- The half of a dinosaur's right arm covering that faces the body, from shoulder to wrist. An outer half closes it.
- Datum: the shoulder's cross axis, 308 mm right of the middle plane.
- The arm's bone is a 25 mm steel tube in the plane x = 308. It runs from the axis to a bend 82 mm forward and 228 mm down, a second 395 forward and 292 down, and ends 352 down. The bends have a 50 mm radius.
- At the axis it is welded to a hub 32 mm across, which spans x = 285 to 335. At the wrist it carries a plate 56 mm across and 8 mm thick.
- The arm swings 15° each way, against the side of the trunk, and no gap should show there.
- The bone is already welded to its hub and hand when the covering goes on.
- A hide of stretch fabric and silicone is laid over the foam and all its seams.
- Outdoors. 12 a year.

With the bone welded up at both ends, the covering has to go on from the side, hence a half panel with an open groove. Foam is soft enough to give where it is glued to the trunk, and cold moulding gives the carved muscles and wrinkles at 12 a year.

The panel parts from the outer half on the arm's widest line, so it leaves the mould freely. Along the forearm that line lies on the bone. Toward the shoulder it moves 34 mm inward, and the groove stays open to it.

The groove is eight-sided with its corners on the tube's own radius, so from the elbow down its flats pinch the tube, by about 1 mm at the sides and 2 mm at the floor, and hold the panel while the glue sets. Higher up the groove draws away from the tube, which from about 150 mm below the axis upward lies wholly in the outer half. There only the glue on the outer half and the trunk holds this panel. Pockets clear the hub and the wrist plate.

Where it meets the trunk, the panel is shaped to a surface 3 mm inside the trunk's own. It is pressed on by that much, which closes the joint while the glue sets. The squeeze alone would not keep it closed in the swing: at 15° the arm moves 26 mm along the trunk, 100 mm from the axis. There the glue must hold and the foam must stretch.

The model, in FreeCAD:

```python
"""Right arm inner skin.

The origin is on the animal's middle plane, at the slab it stands on; +x is to its left, -y forward and +z up.
The shoulder's axis is at y = -1350, z = 1760, and this arm's bone at x = -308.
"""

import math
import FreeCAD as App
import Part
from FreeCAD import Vector

LEFT, RIGHT = 1, -1
SIDES = (RIGHT, LEFT)
ARM_AXIS = (-1350, 1760)
BODY_ROWS = [
    (4420, 738, 4412, 722, 8, 2, 0, 0),
    (4300, 792, 4284, 752, 18, 2, 0, 0),
    (4000, 910, 3972, 836, 31, 2, 0, 0),
    (3600, 1090, 3556, 980, 46, 2, 0, 0),
    (3200, 1290, 3150, 1148, 62, 2, 0, 0),
    (2800, 1485, 2760, 1285, 82, 2, 0, 0),
    (2400, 1640, 2400, 1348, 108, 2, 0, 0),
    (1950, 1762, 1950, 1392, 140, 2.1, 0, 0),
    (1500, 1840, 1500, 1432, 175, 2.1, 0, 0),
    (1000, 1908, 1000, 1470, 214, 2.2, 0.03, 0),
    (600, 1975, 600, 1440, 245, 2.3, 0.04, 0),
    (250, 2065, 250, 1320, 272, 2.2, 0.18, 0),
    (-150, 2152, -150, 1182, 292, 2.1, 0.34, 0),
    (-420, 2186, -450, 1175, 318, 2.1, 0.34, 0),
    (-600, 2205, -640, 1212, 338, 2.1, 0.32, 0),
    (-780, 2226, -800, 1335, 352, 2.1, 0.16, 0),
    (-1030, 2232, -1100, 1440, 328, 2.2, 0.04, 0),
    (-1240, 2214, -1390, 1550, 276, 2.4, -0.06, 0),
    (-1400, 2218, -1575, 1770, 216, 2.2, 0, 0),
    (-1565, 2305, -1715, 1925, 182, 2.2, 0, 0),
    (-1755, 2454, -1880, 2004, 172, 2.2, 0, 0),
    (-1950, 2550, -2040, 2008, 172, 2.2, 0, 0),
    (-2160, 2590, -2195, 1982, 180, 2.2, -0.04, 0),
]
ARM_X = 308
ARM_DROP = {RIGHT: 0, LEFT: 70}  # the left elbow hangs lower
WRIST, WRIST_R = (-1745, 1400), 50
ELBOW_ROW = 4


def arm_rows(side):
    """The root spreads into shoulder and chest; upper arm and forearm meet in a mitre, which is the elbow."""
    drop, (y, z) = ARM_DROP[side], WRIST
    rows = [
        (-1290, 1915, -1400, 1915, 46, 2, 0, 262),
        (-1234, 1795, -1462, 1815, 96, 2.1, 0, 274),
        (-1256, 1675, -1476, 1715, 100, 2.1, 0, 272),
        (-1312, 1565 - drop / 2, -1474, 1645 - drop / 2, 74, 2.1, -0.1, 290),
        (-1392, 1454 - drop, -1492, 1592 - drop, 57, 2, -0.15, ARM_X),
        (-1510, 1457 - drop, -1585, 1574 - drop, 57, 2.1, -0.1, ARM_X),
        (-1620, 1452 - drop, -1678, 1526 - drop, 46, 2.1, 0, ARM_X),
        (-1676, 1436 - drop, -1760, 1474 - drop, 46, 2, 0, ARM_X),
        (y + WRIST_R, z - drop, y - WRIST_R, z - drop, WRIST_R, 2, 0, ARM_X),
    ]
    return [(*row[:7], side * row[7]) for row in rows]


FLANK_FOLD = [(-440, 2080, 0), (-450, 1900), (-515, 1725), (-570, 1664), (-640, 1620), (-718, 1590), (-800, 1578), (-890, 1584), (-980, 1608), (-1055, 1648), (-1115, 1705), (-1165, 1850), (-1170, 2060, 0)]
FLANK_ROLL = [(-520, 2050, 0), (-515, 1900), (-570, 1760), (-672, 1672), (-805, 1638), (-958, 1664), (-1065, 1742), (-1105, 1860), (-1110, 2030, 0)]
THROAT_EDGE = [(-1440, 1835, 0), (-1500, 1858), (-1570, 1895), (-1686, 1984), (-1861, 2068), (-2030, 2096), (-2150, 2090, 0)]
KEEL_LINE = [(330, 1354, 12), (-60, 1190, 1.5), (-220, 1168, 1), (-560, 1180, 0.95), (-690, 1204, 0.95), (-750, 1310, 1.9), (-850, 1352, 2.1), (-1100, 1432, 1.9), (-1380, 1540, 1.9), (-1470, 1606, 1.6), (-1578, 1758, 1.3), (-1650, 1842, 1.4), (-1730, 1918, 1.5), (-1880, 1986, 1.9), (-2040, 2002, 3), (-2190, 1983, 12)]
ROOM_FLATS = 12
BODY_RELIEF = [
    (40, 110, [(-1280, 2060), (-1360, 1940)]),  # shoulder blade
    (52, 95, [(-1300, 1840), (-1385, 1860)]),  # shoulder
    (42, 115, [(-1350, 1730), (-1330, 1590)]),  # armpit
    (20, 200, [(-720, 1850), (-920, 1850)]),  # flank
    (26, 46, FLANK_ROLL),
    (-20, 32, FLANK_FOLD),
    (-10, 45, [(-1300, 2165), (-900, 2185), (-200, 2110), (500, 1950)]),  # beside the spine
    (-10, 110, [(-600, 1500), (-900, 1520)]),  # under the ribs
    (-10, 22, [(-1555, 1880, 0), (-1582, 1811), (-1572, 1765)]),  # collar bone
    (11, 34, [(y + 16, z + 24, *share) for y, z, *share in THROAT_EDGE]),
    (-6, 24, [(y - 10, z - 16, *share) for y, z, *share in THROAT_EDGE]),
]
ARM_RELIEF = [(9, 45, [(-1390, 1740, 0), (-1420, 1660), (-1440, 1600, 0)]), (-6, 24, [(-1330, 1720, 0), (-1370, 1600), (-1420, 1520, 0)])]  # biceps, and the furrow behind it
WRINKLE_BANK = 1.7  # half a wrinkle's width, in depths
ARM_WRINKLES = [(3, 48, 80, 125, [(-1350, 1820), (-1360, 1760)]), (2.5, 50, 20, 110, [(-1530, 1480), (-1720, 1440)])]


def faired(rows, step):
    """Sections about a step apart, on natural splines through the rows."""
    gaps = [math.hypot((math.dist(a[:2], b[:2]) + math.dist(a[2:4], b[2:4])) / 2, a[4] - b[4]) for a, b in zip(rows, rows[1:])]
    knots, columns = [0], []
    for gap in gaps:
        knots.append(knots[-1] + gap)
    count = round(knots[-1] / step)
    for v in zip(*rows):
        bend = [0.0] * len(v)
        for _ in range(30):
            for k, (g, h) in enumerate(zip(gaps, gaps[1:]), 1):
                bend[k] = (6 * ((v[k + 1] - v[k]) / h - (v[k] - v[k - 1]) / g) - g * bend[k - 1] - h * bend[k + 1]) / (2 * (g + h))
        column = []
        for i in range(count + 1):
            s = knots[-1] * i / count
            k = max(n for n in range(len(gaps)) if knots[n] <= s)
            t = (s - knots[k]) / gaps[k]
            column.append(v[k] * (1 - t) + v[k + 1] * t - gaps[k] ** 2 / 6 * t * (1 - t) * (bend[k] * (2 - t) + bend[k + 1] * (1 + t)))
        columns.append(column)
    return list(zip(*columns))


def off_line(y, z, line):
    """How far a point of the side view lies from a line, and the line's third number there."""
    best = (math.inf, 1)
    for (y0, z0, *a), (y1, z1, *b) in zip(line, line[1:]):
        t = min(max(((y - y0) * (y1 - y0) + (z - z0) * (z1 - z0)) / ((y1 - y0) ** 2 + (z1 - z0) ** 2), 0), 1)
        best = min(best, (math.hypot(y - y0 - t * (y1 - y0), z - z0 - t * (z1 - z0)), (a or [1])[0] * (1 - t) + (b or [1])[0] * t))
    return best


def raised(y, z, relief):
    return sum(height * share * math.exp(-((off / half) ** 2)) for height, half, line in relief for off, share in [off_line(y, z, line)])


def keel_of(row):
    """How far the ridge stands below a section's belly, and the spread of its V."""
    y0, z0, y1, z1 = row[:4]
    aside = lambda point: (point[0] - y0) * (z1 - z0) - (point[1] - z0) * (y1 - y0)
    for a, b in zip(KEEL_LINE, KEEL_LINE[1:]):
        if aside(a) * aside(b) <= 0:
            t = aside(a) / (aside(a) - aside(b))
            return math.dist((y0, z0), [p + t * (q - p) for p, q in zip(a[:2], b)]) - math.dist((y0, z0), (y1, z1)), 1 / ((1 - t) / a[2] + t / b[2])
    return 0, math.inf


def on_section(row, angle, relief=(), keeled=False):
    """The point of a section at that angle from its back, toward +x."""
    y0, z0, y1, z1, half, full, egg, x = row
    s, c = round(math.sin(math.radians(angle)), 12), math.cos(math.radians(angle))
    r = (abs(s) ** full + abs(c) ** full) ** (-1 / full)
    depth = math.hypot(y0 - y1, z0 - z1) / 2
    dy, dz = (y0 - y1) / 2 / depth, (z0 - z1) / 2 / depth
    out, up = half * r * s * (1 + egg * r * c), depth * (1 + r * c)
    if keeled and c < 0:
        drop, spread = keel_of(row)
        up += ((up**4 + (out / spread) ** 4) ** 0.25 - up - drop) * -r * c
    lift = raised(y1 + dy * up, z1 + dz * up, relief) * (1 - 0.7 * abs(s) * (s * x < 0)) / math.hypot(s * depth, c * half)  # a limb is flatter on its inner side
    up += lift * c * half
    return (x + out + lift * s * depth, y1 + dy * up, z1 + dz * up)


def spread(*stops):
    """Even steps between values: first, count, next, count, ..."""
    return [a + (b - a) * k / count for a, count, b in zip(stops[::2], stops[1::2], stops[2::2]) for k in range(count)] + [stops[-1]]


def wrinkle_counts(rings, pitch, way, half, line):
    """For each corner of a patch, how many wrinkles along it lies; they wander as they run."""
    counts = {}
    for i, ring in enumerate(rings[1:-1], 1):
        for j, (x, y, z) in enumerate(ring[1:-1], 1):
            if off_line(y, z, line)[0] < half:
                run = y * math.cos(math.radians(way)) + z * math.sin(math.radians(way))
                counts[i, j] = run / pitch + 0.17 * math.sin((1.1 * y + 0.6 * z + 0.5 * x) / pitch) + 0.13 * math.sin((1.3 * z - 0.7 * y - 0.9 * x) / pitch)
    return counts


def quarter_turns(a, b, c, d):
    """How soundly a four-sided facet splits from a to c, and from b to d."""
    turn = lambda p, q, r: ((q - p).conjugate() * (r - p)).imag
    return min(turn(a, b, c), turn(a, c, d)), min(turn(a, b, d), turn(b, c, d))


def along_folds(rings):
    """The facets that lie closer to a ridge or fold if they split the other way."""
    def bow(*corners):
        a, b, c, d = (rings[i][j][0] for i, j in corners)
        return abs(a - b - c + d)

    return {(i, j + 1) for i in range(1, len(rings) - 2) for j in range(1, len(rings[0]) - 2) if bow(*[(i + k, j + 1 - k) for k in range(-1, 3)]) + 2 < bow(*[(i + k, j + k) for k in range(-1, 3)])}


def score(rings, sections, wrinkles):
    """Slides the nearest corners onto each wrinkle and their neighbours onto its banks, and sinks it along the mould's pull. Gives the new rings, and the facets that split the other way."""
    slides = {(i, j): 0j for i, ring in enumerate(rings) for j in range(len(ring))}
    depths, flipped = {}, set()
    for depth, pitch, *patch in wrinkles:
        counts = wrinkle_counts(rings, pitch, *patch)
        for (i, j), here in counts.items():
            n, (x, y, z) = round(here), rings[i][j]
            di, dj = max(((1, 0), (0, 1)), key=lambda d: abs(counts.get((i + d[0], j + d[1]), here) - counts.get((i - d[0], j - d[1]), here)))
            banks, way = [(i + k * di, j + k * dj) for k in SIDES], complex(dj, di)
            share = min(0.85 + 0.85 * math.sin(2.4 * n + (0.9 * x + 0.6 * y - 0.7 * z) / pitch), 1)
            if share < 0.2 or any(abs(counts.get(bank, math.inf) - here) > 0.5 for bank in banks) or any((slides[corner] / way).real for corner in ((i, j), *filter(depths.get, banks))):
                continue
            for k, bank in zip(SIDES, banks):
                if 0 <= (t := (n - here) / (counts[bank] - here)) < 0.5:
                    depths[i, j] = max(depth * share, depths.get((i, j), 0))
                    slides[i, j] += k * t * way
                    for side, (p, q) in zip(SIDES, banks):
                        reach = side * min(side * k * t - 1 + WRINKLE_BANK * depth / math.dist(rings[i][j], rings[p][q]), 0)
                        before = (slides[p, q] / way).real
                        slides[p, q] += way * ((reach - before) / 2 if before else reach)
                    break
    unsound, folded = True, along_folds(rings)
    while unsound:
        unsound, flipped = set(), set(folded)
        for i, j in {(i - di, j - dj) for (i, j), slide in slides.items() if slide for di in (0, 1) for dj in (0, 1)}:
            a, b, c, d = corners = ((i, j), (i, j + 1), (i + 1, j + 1), (i + 1, j))
            first, second = quarter_turns(*[complex(q, p) + slides.get((p, q), 0) for p, q in corners])
            if max(first, second) < 0.04:
                unsound.update(corners)
            liking = lambda p, q: (0, -1, 1)[(p in depths) + (q in depths)]
            flipped.discard((i, j + 1))
            if (second >= 0.04, liking(b, d), second + 0.5 * ((i, j + 1) in folded)) > (first >= 0.04, liking(a, c), first):
                flipped.add((i, j + 1))
        for corner in unsound:
            slides[corner] *= 0.7

    def corner(i, j):
        at = complex(j, i) + slides[i, j]
        (p, s), (q, t) = divmod(at.imag, 1), divmod(at.real, 1)
        (a, b), (c, d) = ([ring[int(q)], ring[(int(q) + 1) % len(ring)]] for ring in (rings[int(p)], rings[min(int(p) + 1, len(rings) - 1)]))
        x, y, z = ((1 - s) * (a[k] + t * (b[k] - a[k])) + s * (c[k] + t * (d[k] - c[k])) for k in range(3))
        out, facing = x - sections[i][7], max(math.dist(a[1:], b[1:]) / math.dist(a, b), 0.6)
        return (x - math.copysign(min(depths.get((i, j), 0) / facing, abs(out) / 4), out), y, z)

    return [[corner(i, j) if slides[i, j] else point for j, point in enumerate(ring)] for i, ring in enumerate(rings)], flipped


def is_flat(a, b, c, d):
    u, v, w = ([q - p for p, q in zip(a, corner)] for corner in (b, c, d))
    return abs(sum(u[k] * (v[k - 2] * w[k - 1] - v[k - 1] * w[k - 2]) for k in range(3))) < 1e-7


def facets_of(rings, flipped=None):
    facets = [rings[0][::-1], rings[-1]]
    for i, (a, b) in enumerate(zip(rings, rings[1:])):
        for k in range(len(a)):
            p, q, r, s = a[k - 1], a[k], b[k], b[k - 1]
            if (flipped is None or k == 0) and is_flat(p, q, r, s):
                facets.append((p, q, r, s))
            else:
                facets += [(p, q, s), (q, r, s)] if (i, k) in (flipped or ()) else [(p, q, r), (p, r, s)]
    return facets


def flat_face(corners):
    return Part.Face(Part.makePolygon([Vector(*corner) for corner in (*corners, corners[0])]))


def faceted(rings, flipped=None):
    """A loft of flat facets between rings of corners, whose edges follow the wrinkles; the first and the last ring are flat."""
    return Part.makeSolid(Part.Shell([flat_face(corners) for corners in facets_of(rings, flipped)]))


def carved(sections, angles, relief=(), wrinkles=(), keeled=False):
    """A body through the sections, at those angles or at so many all round. The carving is held in small facets, which the brushed hide rounds over"""
    angles = spread(0, angles, 360)[:-1] if isinstance(angles, int) else angles
    rings = [[on_section(row, angle, relief, keeled) for angle in angles] for row in sections]
    return faceted(*score(rings, sections, wrinkles))


def corners_of(row, count=ROOM_FLATS):
    return [Vector(*on_section(row, 360 * (k + 0.5) / count)) for k in range(count)]


def room(sections, count=ROOM_FLATS):
    """A flat-sided hollow in the foam, here the wrist plate's pocket."""
    return faceted([corners_of(row, count) for row in sections])


def inner(row, wall):
    """A section less its foam."""
    y0, z0, y1, z1, half, *rest = row
    f = wall / math.hypot(y1 - y0, z1 - z0)
    return (y0 + f * (y1 - y0), z0 + f * (z1 - z0), y1 - f * (y1 - y0), z1 - f * (z1 - z0), half - wall, *rest)


def body_sections(front, rear, step):
    return [row for row in faired(BODY_ROWS, step) if front <= (row[0] + row[2]) / 2 <= rear]


def across(outline, start=-1000, end=1000):
    """A side-view outline, drawn out along x."""
    return flat_face([(start, y, z) for y, z in outline]).extrude(Vector(end - start, 0, 0))


def beside(line, side):
    """All that lies on one side of a parting line, which is given as (x, z)."""
    corners = [*line, (side * 1500, line[-1][1]), (side * 1500, line[0][1])]
    return flat_face([(x, -5000, z) for x, z in corners]).extrude(Vector(0, 10000, 0))


def largest(shape):
    """Crumbs that a feathered edge leaves are trimmed off."""
    return max(shape.Solids, key=lambda solid: solid.Area)


def limb_seat(front, rear, side):
    """The trunk without its wrinkles, which a limb's foam is pressed and glued onto."""
    seat = carved([inner(row, 3) for row in body_sections(front, rear, (rear - front) // 16)], spread(0, 28, 180), BODY_RELIEF, keeled=True)
    return seat.mirror(Vector(0, 0, 0), Vector(1, 0, 0)) if side == RIGHT else seat


def toward(start, length, angle):
    """A point of a flat view, at a length and an angle from another."""
    return (start[0] + length * math.cos(math.radians(angle)), start[1] + length * math.sin(math.radians(angle)))


def arm_bone_line(side):
    x, (y, z), drop = side * ARM_X, WRIST, ARM_DROP[side]
    return [Vector(x, *ARM_AXIS), Vector(x, -1432, 1532 - drop), Vector(x, y, z + 68 - drop), Vector(x, y, z + WRIST_PLATE[1] - drop)]


def rounded_path(line, radius):
    """The edges of a polyline with rounded corners, in order."""
    edges, start = [], line[0]
    for a, b, c in zip(line, line[1:], line[2:]):
        u, v = (a - b).normalize(), (c - b).normalize()
        half = u.getAngle(v) / 2
        reach = radius / math.tan(half)
        middle = b + (u + v).normalize() * (radius / math.sin(half) - radius)
        edges.append(Part.LineSegment(start, b + u * reach).toShape())
        edges.append(Part.Arc(b + u * reach, middle, b + v * reach).toShape())
        start = b + v * reach
    return [*edges, Part.LineSegment(start, line[-1]).toShape()]


def station(path, share):
    """The point at a share of a path's length, and the path's direction there."""
    length = share * sum(edge.Length for edge in path)
    for edge in path[:-1]:
        if length <= edge.Length:
            break
        length -= edge.Length
    else:
        edge = path[-1]
    first, last = edge.ParameterRange
    at = first + (last - first) * min(length / edge.Length, 1)
    return edge.valueAt(at), edge.tangentAt(at)


def arm_body(side):
    rows = arm_rows(side)
    return carved([*faired(rows[: ELBOW_ROW + 1], 17), *faired(rows[ELBOW_ROW:], 17)[1:]], 22, ARM_RELIEF, ARM_WRINKLES)


def arm_skin(side, half):
    """The halves part on the arm's widest line, and the bone lies in a groove that is open to it."""
    line, grip, (elbow, shoulder), inboard = arm_bone_line(side), ARM_TUBE[0] / 2, (1560 - ARM_DROP[side], 1680), 34
    middle = lambda z: side * (ARM_X + 1 - inboard * min(max((z - elbow) / (shoulder - elbow), 0), 1))
    path, turns = rounded_path(line, 2 * ARM_TUBE[0]), [toward((0, 0), grip, 45 * k + 22.5) for k in range(8)]
    stations = [(p, direction.cross(TO_LEFT)) for p, direction in [station(path, t) for t in spread(0, 20, 1)]]
    channel = faceted([[Vector(out + (p.x if out * side > 0 else middle(p.z)), p.y, p.z) + n * up for up, out in turns] for p, n in stations])
    (x, y, z), r = line[-1], WRIST_PLATE[0] / 2 + 2
    wrist_room = room([(y + r, z + up, y - r, z + up, r, 2, 0, x) for up in (4, -20)])
    hub_room = across([toward(ARM_AXIS, 22, 45 * k) for k in range(8)], *sorted((side * 150, side * (ARM_X + 32))))
    seat = limb_seat(-1560, -1100, side)
    other_half = beside([(middle(z), z) for z in (0, elbow, shoulder, 2300)], -half)
    return largest(arm_body(side).cut([other_half, seat, channel, wrist_room, hub_room]))


TO_LEFT = Vector(1, 0, 0)
ARM_TUBE = (25, 2.5)
WRIST_PLATE = (56, 8)

result = arm_skin(RIGHT, LEFT)
Part.show(result)
```
